Each drive wheel of a robotic mower has a gearmotor inside a sealed hull, and this part carries it and closes the hull round the shaft. Measured outward from the gearbox face: the gearbox is 42 mm across, with a centring ring 24 mm across and 3 mm high and four M3 threads on a 36 mm circle at 45°. The hull has a 46.4 mm hole, four screw bosses level with the datum at ±34 mm along and ±20 mm up, and a gasket 55 mm across and 1.5 mm thick, on a rim that lies 1.2 mm inward of the datum. The part also holds a 12 × 24 × 6 ball bearing and a 12 × 22 × 7 shaft seal on the 12 mm shaft; the wheel's hub starts at 22 mm. The wheel brings 140 N radially, 25 mm out from the datum, with 70 N sideways at 125 mm radius, and 11 N m of torque. Outside there is wet grass and hose water. Yearly need: 80,000.

Bearing, seal and gearbox must share one axis, and the hull must stay tight under the wheel's side load. A die casting in A380 gives the shape at this volume; the two seats are then bored in one set-up.

The plate is 82 × 56 mm and 4 mm thick, just high enough to cover the 55 mm gasket. A thin collar on its inner side centres it in the hull's hole. Side and radial load together make 70 × 125 + 140 × 25 = 12,250 N mm, or 153 N on each of the two lower screws across the 40 mm spacing; their share of the 70 N outward pull, 17.5 N each, brings that to 171 N. Two ribs stiffen the plate toward its ends.

The boss is 18 mm high. Seal and bearing both go in from the gearbox side: the seal against a lip at the outer end, the bearing against the step from 24 to 22 mm. The seal's rubber jacket is about 0.2 mm wider than the 22 mm bore, and a sharp edge at the step could shave it as it is pressed in. So the bore starts with a lead-in 0.3 mm deep and 1 mm long, bored with the seats; 0.7 mm of the step remains for the bearing. The gearbox's centring ring then shuts the bearing in. The boss stays under 30 mm across, so that the M3 heads fit beside it. Counterbores round the M3 holes take O-rings.

The model, in build123d:

```python
"""Motor flange. Carries the gearmotor, the wheel bearing and the shaft seal; `stock` is left in the seats of the casting."""

import math
from build123d import *

DRAFT = 1  # degrees
FINE_DRAFT = 0.6  # default of peg and rib; each call below gives its own
TIGHT = 0.004  # a bearing on a steel shaft (k5) or in an aluminium bore (K7)
CLEAR_D = 4.6
SHAFT_D = 12
SEAT_D, SEAT_SCREWS = 46, [(x, z) for x in (-34, 34) for z in (-20, 20)]
FLANGE_SIZE, FLANGE_T, FLANGE_BOSS_D, FLANGE_H = (82, 56, 8), 4, 29.6, 18
GEARBOX_D = 42
GEARBOX_PCD = 36
WHEEL_BEARING = (12, 24, 6)
SHAFT_SEAL = (12, 22, 7)
SEAL_LEAD = (0.3, 1)  # lead-in of the seal's bore, which spares its rubber jacket: depth, length
PILOT_H = 3  # the gearbox's centring ring
GEARBOX_RING = (3, 1)
RING_DEPTH, RING_WIDTH = 0.75, 1.3  # of an O-ring's seat, in cords


def slope(degrees):
    return math.tan(math.radians(degrees))


def oblong(x, y, length, width, radius):
    return [(x + i * length / 2, y + k * width / 2, radius) for i, k in ((-1, -1), (1, -1), (1, 1), (-1, 1))]


def outline(corners, inset=0, least=0.5):
    """The wire through corners (x, y, radius), drawn `inset` inside them; no radius shrinks below `least`."""
    points = [Vector(c[0], c[1]) for c in corners]
    hand = math.copysign(1, sum(a.cross(b).Z for a, b in zip(points, points[1:] + points[:1])))
    bends = []
    for k, (at, corner) in enumerate(zip(points, corners)):
        come, go = (at - points[k - 1]).normalized(), (points[(k + 1) % len(points)] - at).normalized()
        turn = math.atan2(come.cross(go).Z, come.dot(go))
        at += Vector(0, 0, hand).cross(come + go) * (inset / (1 + come.dot(go)))
        if corner[2]:
            radius = max(corner[2] - inset * hand * math.copysign(1, turn), least)
            leg, bulge = radius * abs(math.tan(turn / 2)), radius * (1 / math.cos(turn / 2) - 1)
            bends.append((at - come * leg, at + (go - come).normalized() * bulge, at + go * leg))
        else:
            bends.append((at,))
    edges = []
    for bend, following in zip(bends, bends[1:] + bends[:1]):
        if len(bend) > 1:
            edges.append(Edge.make_three_point_arc(*bend))
        edges.append(Edge.make_line(bend[-1], following[0]))
    return Wire(edges)


def prism(corners, z0, z1, inset=0, draft=DRAFT, true_at=None, plane=Plane.XY, least=0.5):
    """A solid on an outline from z0 to z1 that narrows toward z1; it has the outline's size at `true_at`, or else at z0."""
    rate = math.copysign(1, z1 - z0) * slope(draft)
    ends = [plane.offset(z) * outline(corners, inset + rate * (z - (z0 if true_at is None else true_at)), least) for z in (z0, z1)]
    return Solid.make_loft(ends, ruled=True)


def peg(at, d, z0, z1, draft=FINE_DRAFT):
    """A boss, or the core of a hole: d across at z0, and growing by its draft toward z1."""
    plane = Plane((at[0], at[1], z0), x_dir=(1, 0, 0), z_dir=(0, 0, z1 - z0))
    if not draft:
        return Solid.make_cylinder(d / 2, abs(z1 - z0), plane)
    return Solid.make_cone(d / 2, d / 2 + abs(z1 - z0) * slope(draft), abs(z1 - z0), plane)


def ring_seat(at, ring, face):
    """The counterbore in which an O-ring seals the face round a screw."""
    bore, cord = ring
    return peg(at, bore + 2 * RING_WIDTH * cord, face + RING_DEPTH * cord, face, 2)


def rib(a, b, tip, root, t=1.6, draft=FINE_DRAFT):
    """A rib from a to b in the plan, t thick at the height of its tip and growing toward its root."""
    a, b = Vector(*a[:2]), Vector(*b[:2])
    plane = Plane((a + b) / 2, x_dir=b - a, z_dir=(0, 0, 1))
    return prism(oblong(0, 0, (b - a).length, t, 0), root, tip, draft=draft, true_at=tip, plane=plane)


def turned(profile):
    """A solid of revolution about z from corners (r, z) or (r, z, radius)."""
    return Solid.revolve(Face(Plane.XZ * outline([(*c, 0)[:3] for c in profile])), 360, Axis.Z)


def polar(radius, count, start=0, at=(0, 0)):
    turns = [math.radians(start + 360 * k / count) for k in range(count)]
    return [(at[0] + radius * math.cos(t), at[1] + radius * math.sin(t)) for t in turns]


def cut(*tools):
    add(list(tools), mode=Mode.SUBTRACT)


def roots(body, z):
    """The edges round all that stands on, or is sunk in, the level faces at that height."""
    return [edge for face in body.faces().filter_by(Plane.XY) if abs(face.center().Z - z) < 0.01 for wire in face.inner_wires() for edge in wire.edges()]


stock = 0

bearing_end = PILOT_H + WHEEL_BEARING[2]
seal_end, seat_r = bearing_end + SHAFT_SEAL[2], (WHEEL_BEARING[1] - TIGHT) / 2
with BuildPart() as flange:
    add(prism(oblong(0, 0, *FLANGE_SIZE), 0, FLANGE_T, draft=2))
    add(peg((0, 0), FLANGE_BOSS_D - 0.8, FLANGE_H, FLANGE_T, 1.5))
    add(peg((0, 0), SEAT_D - 0.2, -5, 0, 2) - peg((0, 0), GEARBOX_D + 0.2, 0, -5, 2))
    for a, b in (((14, 0), (38, 0)), ((-14, 0), (-38, 0))):
        add(rib(a, b, FLANGE_T + 6, FLANGE_T - 1, 2.4, 2))
    fillet(roots(flange, 0) + roots(flange, FLANGE_T), 0.5)
    if stock:
        cut(peg((0, 0), SHAFT_SEAL[1] - 3 * stock, seal_end, 0, 2), peg((0, 0), WHEEL_BEARING[1] - 3 * stock, bearing_end - stock, 0, 3))
    else:
        cut(turned([(0, 0), (seat_r + 0.5, 0), (seat_r, 0.5), (seat_r, bearing_end), (SHAFT_SEAL[1] / 2 + SEAL_LEAD[0], bearing_end), (SHAFT_SEAL[1] / 2, bearing_end + SEAL_LEAD[1]), (SHAFT_SEAL[1] / 2, seal_end + 0.3), (0, seal_end + 0.3)]))
    cut(peg((0, 0), SHAFT_D + 5, seal_end - 1, FLANGE_H, 3))
    cut(*[peg(p, CLEAR_D - 0.2, 0, FLANGE_T, 3) for p in SEAT_SCREWS])
    for p in polar(GEARBOX_PCD / 2, 4, 45):
        cut(peg(p, 3.2, 0, FLANGE_T, 3), ring_seat(p, GEARBOX_RING, 0))

result = flange.part
```
